Needed: the anticlockwise propeller (seen from above) of a toy quadcopter, 200,000 a year. Datum: rotor axis at the top of the shaft's collar, z up, in mm.

- Shaft: 1.97 thick, ending at z 11.55. A 1.25 cross hole lies at z 5.05 and takes a 1.2 x 6 tapping screw. From z 7.05 up there is a flat, 0.585 from the axis and square to the hole's axis.
- A motor cap lies below, its top at z -0.15, as far as 19 from the axis.
- Guard spokes stand 71.5 from the axis at the height of the blade tips.
- Lift 30 g at 4,500 rpm for no more than 3.5 mN m; 47 g at 5,600 rpm.
- It strikes furniture and fingers, and must bend before it breaks. The buyer changes it with a small screwdriver.

Lift for little torque calls for the largest disc the guard allows. The tips turn at 66.4 mm radius, which leaves about 5 mm to the spokes.

There are two blades, moulded in PP, which bends and springs back after a strike. They are broad near the root and narrow outward. Their slope falls from 25° at 16 mm radius to 13° at 62 mm, because the tip moves faster through the same air. Thickness goes from 1.2 mm near the root to 0.9 mm at the tip, with 0.75 mm edges that fill well and are kind to fingers. The upper edge is nearly level and the trailing edge hangs down, still about 2.4 mm above the motor cap.

The hub is 5.6 mm thick and covers the free shaft's whole length. Its 2.1 mm bore has a flat that fits the shaft's, so the screw finds its hole. The screw bites in both walls of the hub, and a small boss gives its head a flat seat.

The model, in CadQuery:

```python
"""Propeller B. Heights are above the floor under the quadcopter: the top of the shaft's collar, z 0 in the brief, is at z 62.45 here."""

import math
import cadquery as cq

SHAFT_D = 2
SHAFT_R = SHAFT_D / 2 - 0.015
BUSH_PROUD = 0.2
END_PLAY = 0.15
TOWER_Z = (39.9, 60.6)
COLLAR_LENGTH = 1.5
COLLAR_Z = TOWER_Z[1] + BUSH_PROUD + END_PLAY
HUB_D, HUB_TOP, HUB_BORE = 5.6, 74.3, 2.1
CROSS_Z = 67.5
CROSS_D = 1.2
CROSS_SEAT = 3.2
FLAT_Y, FLAT_Z = SHAFT_R - 0.4, 69.5         # the shaft's flat and its shoulder line the hub up with the cross hole
HUB_Z = COLLAR_Z + COLLAR_LENGTH + 0.1
BLADE_ROWS = [
    (1.2, 2, 73.6, -2, 72.4, 1.1), (3.2, 4.6, 73.8, -5.2, 69.3, 1.2), (5.8, 6.3, 74, -8, 66.2, 1.2), (9.5, 7, 74, -9.6, 65.2, 1.2),
    (16, 7, 73.9, -9.8, 66, 1.15), (26, 6.6, 73.9, -9.4, 67.4, 1.1), (44, 5.7, 73.8, -7.9, 69.6, 1), (62, 4.6, 73.8, -6.1, 71.4, 0.9),
    (66.2, 3.4, 73.6, -4.8, 71.8, 0.9)]
BLADE_CAMBER, BLADE_EDGE, BLADE_SECTIONS = 0.05, 0.75, 32


def lean(height, angle):
    return abs(height) * math.tan(math.radians(angle))


def turned(points):
    """A profile of (radius, height), revolved about Z."""
    return cq.Workplane("XZ").polyline(points).close().revolve(360, (0, 0, 0), (0, 1, 0))


def even(rows, count):
    """Rows at even steps, on curves that pass through the given ones and never overshoot them."""
    steps = [math.hypot(b[0] - a[0], max(abs(v - u) for u, v in zip(a[1:], b[1:]))) for a, b in zip(rows, rows[1:])]
    rates = [[(v - u) / h for u, v in zip(a, b)] for a, b, h in zip(rows, rows[1:], steps)]
    slopes = [rates[0], *([2 * p * q / (p + q) if p * q > 0 else 0 for p, q in zip(a, b)] for a, b in zip(rates, rates[1:])), rates[-1]]
    out = []
    for i in range(count):
        s, k = i * sum(steps) / (count - 1), 0
        while k < len(steps) - 1 and s > steps[k]:
            s, k = s - steps[k], k + 1
        t, h = s / steps[k], steps[k]
        out.append([(1 + 2 * t) * (1 - t) ** 2 * a + t * (1 - t) ** 2 * h * p + t * t * (3 - 2 * t) * b + t * t * (t - 1) * h * q for a, b, p, q in zip(rows[k], rows[k + 1], slopes[k], slopes[k + 1])])
    return out


def camber_line(row, s):
    """The point of a blade's mean line at s, from the leading edge (0) to the trailing edge (1)."""
    r, y0, z0, y1, z1, _ = row
    return cq.Vector(r, y0 + (y1 - y0) * s, z0 + (z1 - z0) * s + 4 * BLADE_CAMBER * (y0 - y1) * s * (1 - s) * min(1, (z0 - z1) / (4 * BLADE_CAMBER * (y0 - y1))))


def blade():
    """One blade that turns anticlockwise."""
    sections = []
    for row in even(BLADE_ROWS, BLADE_SECTIONS):
        steps = [k / 4 for k in range(5)]
        slant = lambda s: (d := camber_line(row, s + 0.01) - camber_line(row, s)).Length / abs(d.y)
        half = [cq.Vector(0, 0, (BLADE_EDGE + (row[5] - BLADE_EDGE) * 4 * s * (1 - s)) * slant(s) / 2) for s in steps]
        top = [camber_line(row, s) + h for s, h in zip(steps, half)]
        under = [camber_line(row, s) - h for s, h in zip(steps, half)]
        sections.append(cq.Wire.assembleEdges([
            cq.Edge.makeSpline(top, parameters=steps),
            cq.Edge.makeLine(top[-1], under[-1]),
            cq.Edge.makeSpline(under[::-1], parameters=steps),
            cq.Edge.makeLine(under[0], top[0])]))
    return cq.Workplane(obj=cq.Solid.makeLoft(sections))


def make_propeller_b():
    """Turns anticlockwise, seen from above."""
    shoulder_z = HUB_TOP - 2.5
    shoulder_r = HUB_D / 2 + lean(shoulder_z - HUB_Z, 0.6)
    hub = turned([(0, HUB_Z), (HUB_D / 2, HUB_Z), (shoulder_r, shoulder_z), (shoulder_r - lean(2.5, 14), HUB_TOP), (0, HUB_TOP)])
    one = blade()
    propeller = hub.union(one).union(one.rotate((0, 0, 0), (0, 0, 1), 180))

    seat = cq.Workplane("XZ", origin=(0, -CROSS_SEAT, CROSS_Z))
    propeller = propeller.union(seat.circle(1.2 * CROSS_D).extrude(-2))
    propeller = propeller.cut(seat.circle(0.4 * CROSS_D).extrude(-2 * CROSS_SEAT))

    bore = turned([(0, HUB_Z), (HUB_BORE / 2 + 0.3, HUB_Z), (HUB_BORE / 2, HUB_Z + 0.5), (HUB_BORE / 2, HUB_TOP + 1), (0, HUB_TOP + 1)])
    flat = cq.Workplane("XY", origin=(0, FLAT_Y + 1.06, FLAT_Z)).rect(4, 2).extrude(HUB_TOP + 2 - FLAT_Z)
    return propeller.cut(bore.cut(flat))


result = make_propeller_b()
```
